This is the outer face of a toy tank's track wheel. It also forms the outer flange that keeps the belt on.

- Datum: the wheel's axis, with z = 0 at the belt's middle and z outward.
- Belt: 10.6 mm wide in an 11 mm seat; tooth tips at radius 29, tread at radius 33.5. The disc must not touch the floor.
- Drum behind it: rim end at z = 5.5 with a bore of 27.35 mm radius, chamfered 0.8 mm. Its hub ends at z = -0.25 in a hexagon nose 8.2 mm across flats and 2.5 mm long.
- One M2.5 × 8 screw with a 5 mm head passes through into the shaft, which ends at z = -1.85 and needs at least 4 mm of thread engaged.
- Loads: about 2 N of side push from the belt in turns. Stood on its side, the 0.9 kg tank rests on two discs.
- It comes off to change a belt.
- 400,000 a year; room outward to z = 30.

The belt must go on sideways, so the outer flange has to come off with this disc. I mould it in ABS, parted along its dished back.

The flange is 33 mm in radius, 0.5 mm inside the tread. Its inner face flares by 12°, from z = 5.5 at the tooth tips to 6.35 at the edge, and leads a wandering belt back to its seat.

A hexagon socket with 0.2 mm of play fits the drum's nose, so the disc turns with the drum and does not work the screw loose. The hub plate is 2 mm thick, which leaves 4.4 mm of the screw in the shaft.

Six hollow spokes with walls of about 1.1 mm join hub and rim. They stand out to z = 12.75, about 4 mm past the flange, and take the weight when the tank lies on its side. A 1 mm chamfer at the root of the pilot keeps the wall that carries the flange at about 1 mm; a sharp corner there would thin it.

The model, in build123d:

```python
"""Wheel disc."""

import math
from build123d import *

WALL = 2
WHEEL_R = 33
BELT_IN = 31.5
BELT_TOOTH = 2.5
FLARE = math.tan(math.radians(12))  # of both flanges, which lead the belt onto its seat
SEAT_HALF = 5.5
FLANGE = 3
HUB_FACE = -0.25
SPOKES, SPOKE_AT, SPOKE_LONG, SPOKE_WIDE, SPOKE_WALL, SPOKE_FACE = 6, 19.6, 24.5, 7.4, 1.1, 12.75
SEAT_R = BELT_IN - BELT_TOOTH
PILOT_ROOT = 1
NOSE_AF = 8.2
NOSE_LONG = 2.5
WHEEL_SCREW = 2.5


def rod(x, y, z0, z1, d):
    """A plain cylinder along z."""
    return Solid.make_cylinder(d / 2, abs(z1 - z0), Plane((x, y, min(z0, z1))))


def hexagon(af):
    with BuildSketch() as outline:
        RegularPolygon(af / 2, 6, major_radius=False)
    return outline.sketch


FLANGE_LIP = SEAT_HALF + (WHEEL_R - SEAT_R) * FLARE
DISC_BACK = [(0, HUB_FACE), (9.5, HUB_FACE), (24.5, 2.9), (26.9, 2.9), (26.95, SEAT_HALF - PILOT_ROOT), (26.95 + PILOT_ROOT, SEAT_HALF),
             (SEAT_R, SEAT_HALF), (WHEEL_R, FLANGE_LIP), (WHEEL_R + 30, FLANGE_LIP)]  # radius, z


def behind_disc():
    """All that lies behind the wheel disc's back."""
    with BuildPart() as behind:
        with BuildSketch(Plane.XZ):
            Polygon(*DISC_BACK[::-1], (0, -30), (DISC_BACK[-1][0], -30), align=None)
        revolve()
    return behind.part


face = SEAT_HALF + FLANGE + 0.2
with BuildPart() as loop:
    with BuildSketch(Plane.XY.offset(-1)):
        SlotOverall(SPOKE_LONG + 0.3, SPOKE_WIDE + 0.3)
    extrude(amount=SPOKE_FACE + 1, taper=0.6)
    with BuildSketch(Plane.XY.offset(SPOKE_FACE)):
        SlotOverall(SPOKE_LONG - 2 * SPOKE_WALL, SPOKE_WIDE - 2 * SPOKE_WALL)
    extrude(amount=-SPOKE_FACE - 1, taper=0.6, mode=Mode.SUBTRACT)
    fillet(loop.edges().group_by(Axis.Z)[-1], 0.4)
with BuildPart() as disc:
    with BuildSketch(Plane.XZ):  # dished rim and hub plate
        Polygon((24.5, 2), (WHEEL_R, 2), (WHEEL_R, face - 1), (WHEEL_R - 0.9, face), (29.8, face), (29.5, face - 1), (24.5, 4.4), align=None)
        Polygon((0, -1), (9.5, -1), (9.5, HUB_FACE + WALL), (0, HUB_FACE + WALL), align=None)
    revolve()
    with PolarLocations(SPOKE_AT, SPOKES):
        add(loop.part)
    add(behind_disc(), mode=Mode.SUBTRACT)
    with BuildSketch(Plane.XY.offset(HUB_FACE)):  # socket for the drum's nose
        Circle(6.3)
        add(hexagon(NOSE_AF + 0.2), mode=Mode.SUBTRACT)
    extrude(amount=0.2 - NOSE_LONG)
    add(rod(0, 0, -1, 3, WHEEL_SCREW + 0.3), mode=Mode.SUBTRACT)

result = disc.part
```
